This part joins a cart wheel to its gearbox shaft, and 800 are needed a year. From the shaft's 35 mm shoulder, a 25 mm seat runs 60 mm outward with an 8 x 7 x 40 mm parallel key that starts 8 mm out, followed by an M16 thread with its nut and a 40 mm washer; the wheel's 6 mm steel web has its inner face 53 mm from the shoulder, a centre hole of 50.3 mm, opened to 52 mm for 1 mm at that face, and four holes for M10 bolts on a 101.6 mm circle, inside a rim that is 128 mm across beside the web and widens evenly to 140 mm over the next 15 mm, with a 4 mm radius in the corner between them. It carries 110 N m of peak torque, up to 2,045 N of wheel load and 1,230 N of side force at the tread, 178 mm from the axis, in mud and wash water.

Bore, wheel face and pilot must run true to one another, so the hub is turned from C45 bar, with those three cut in one chucking. It is zinc plated against mud.

The body is 53 mm long, from shoulder to web. A 50 mm pilot stands 8 mm further and centres the wheel; it passes the 6 mm web, so the washer presses on the hub and not on the wheel. It also ends 1 mm beyond the shaft's seat, so the nut clamps the hub fully.

At 110 N m the key is pressed with 8.8 kN, about 92 MPa over 32 x 3 mm. The 126 mm flange leaves 7 mm of metal outside the bolt threads, and its 10 mm thickness gives M10 one diameter of thread. The radius between web and rim begins at 122.6 mm. With a 1 mm chamfer the flange's wheel face would be flat out to 124 mm, foul that radius by about 0.06 mm and keep the wheel from seating flat. So this edge has a 3 mm chamfer: the flat ends at 120 mm, 1.3 mm short of the radius, and still reaches 4 mm beyond the bolt threads. Side force and wheel load together bend the 48 mm body with up to 333 N m, about 33 MPa before the keyway's notch, and a 4 mm fillet eases the step to the flange.

The part in OpenSCAD (millimetres):

```openscad
// Hub. The origin lies on the axis in the wheel face, and z points outward; the shaft's shoulder is at z = -53.

$fn = 180;

BOLT_CIRCLE = 101.6;  // four on 4 inches
WHEEL_BOLT = 10;
HUB_D = 48;
HUB_L = 53;
HUB_FLANGE_D = 126;
HUB_FLANGE_T = 10;
HUB_FILLET = 4;
PILOT_D = 50;
PILOT_L = 8;
PILOT_ROOT = 0.5;
HUB_CHAMFER = 1;
SEAT_CHAMFER = 3;  // round the wheel face, clear of the radius between web and rim
SHAFT_D = 25;
KEY_W = 8;
KEYWAY_TO = 15.8;

bore = SHAFT_D / 2;
edge = HUB_FLANGE_D / 2;
c = HUB_CHAMFER;
eps = 0.01;

// A clockwise quarter arc about a centre, from the angle start.
function quarter(centre, r, start) =
    let (steps = ceil($fn / 4))
    [for (i = [0:steps]) let (a = start - 90 * i / steps) centre + r * [cos(a), sin(a)]];

// A profile of (radius, z) revolved about z.
module turned(points) {
    rotate_extrude() polygon(points);
}

module hub() {
    difference() {
        turned(concat(
            [[bore + c, -HUB_L], [HUB_D / 2 - c, -HUB_L], [HUB_D / 2, c - HUB_L]],
            quarter([HUB_D / 2 + HUB_FILLET, -HUB_FLANGE_T - HUB_FILLET], HUB_FILLET, 180),
            [[edge - c, -HUB_FLANGE_T], [edge, c - HUB_FLANGE_T],
             [edge, -SEAT_CHAMFER], [edge - SEAT_CHAMFER, 0]],
            quarter([PILOT_D / 2 + PILOT_ROOT, PILOT_ROOT], PILOT_ROOT, 270),
            [[PILOT_D / 2, PILOT_L - c], [PILOT_D / 2 - c, PILOT_L],
             [bore, PILOT_L], [bore, c - HUB_L]]
        ));

        // Keyway
        translate([0, -KEY_W / 2, -HUB_L - eps])
            cube([KEYWAY_TO, KEY_W, HUB_L + PILOT_L + 2 * eps]);

        // Wheel bolts
        for (k = [0:3])
            rotate([0, 0, 45 + 90 * k])
                translate([BOLT_CIRCLE / 2, 0, -HUB_FLANGE_T - eps])
                    cylinder(d = WHEEL_BOLT, h = HUB_FLANGE_T + 2 * eps);
    }
}

hub();
```
